Between the copper and the iron of a motor slot something has to insulate against a 600 V supply, and this part does it on both flanks and the floor. Measured from the shaft axis, the slot starts at radius 57 mm, 4.5 mm wide, and widens to 7 mm before a round floor of 3.5 mm radius that ends at 75.5 mm. The core is 49.35 mm long, and the wires start to bend sideways 5.5 mm beyond each end. A separate closure covers the slot's mouth and reaches inside this part. The wires are drawn in and later set in resin. Yearly need: 288,000.

Every tenth of a millimetre here is taken from the copper, so the liner is a single layer of polyester laminate, 0.25 mm thick. It is cut flat on a steel-rule die and folded hot over a mandrel, so that it arrives in the slot's own shape and lies against flanks and floor without springing into the wire's room.

It starts at radius 57 mm, where the slot's flanks begin, and stays open toward the bore for the wires to enter. At 59.35 mm it stands 5 mm out of the core at each end. A spark would have to creep along those 5 mm to reach the iron, and the liner still ends 0.5 mm before the wires bend.

The model, in FreeCAD:

```python
"""Slot liner."""

import math
import FreeCAD as App
import Part
from FreeCAD import Vector

SHEET_T, ACTIVE_SHEETS = 0.35, 141
ACTIVE_L = ACTIVE_SHEETS * SHEET_T
SLOTS = 36
SLOT_PITCH = 360 / SLOTS
SLOT_TOP_R = 57
TOOTH_W, SLOT_CENTRE_R = 5.5, 72  # parallel teeth; the middle of a slot's round floor
LINER_T, LINER_OVERHANG = 0.25, 5


def polar(radius, degrees):
    return radius * math.cos(math.radians(degrees)), radius * math.sin(math.radians(degrees))


FLANK_SIN, FLANK_COS = polar(1, SLOT_PITCH / 2)[::-1]
SLOT_ROUND_R = SLOT_CENTRE_R * FLANK_SIN - TOOTH_W / 2


def slot_half_width(r, inset=0):
    return (r * FLANK_SIN - TOOTH_W / 2 - inset) / FLANK_COS


def slot_room(inset, top_r=SLOT_TOP_R):
    """The slot from a radius outward, less a layer on flanks and floor."""
    r, half = SLOT_ROUND_R - inset, slot_half_width(top_r, inset)
    x, y = SLOT_CENTRE_R - r * FLANK_SIN, r * FLANK_COS
    z = -LINER_OVERHANG
    floor = Part.Arc(Vector(x, -y, z), Vector(SLOT_CENTRE_R + r, 0, z), Vector(x, y, z)).toShape()
    sides = Part.makePolygon([
        Vector(x, y, z), Vector(top_r, half, z), Vector(top_r, -half, z), Vector(x, -y, z),
    ])
    room = Part.Face(Part.Wire([floor] + sides.Edges))
    return room.extrude(Vector(0, 0, ACTIVE_L + 2 * LINER_OVERHANG))


liner = slot_room(0).cut(slot_room(LINER_T, SLOT_TOP_R - 1))

result = liner
Part.show(result)
```
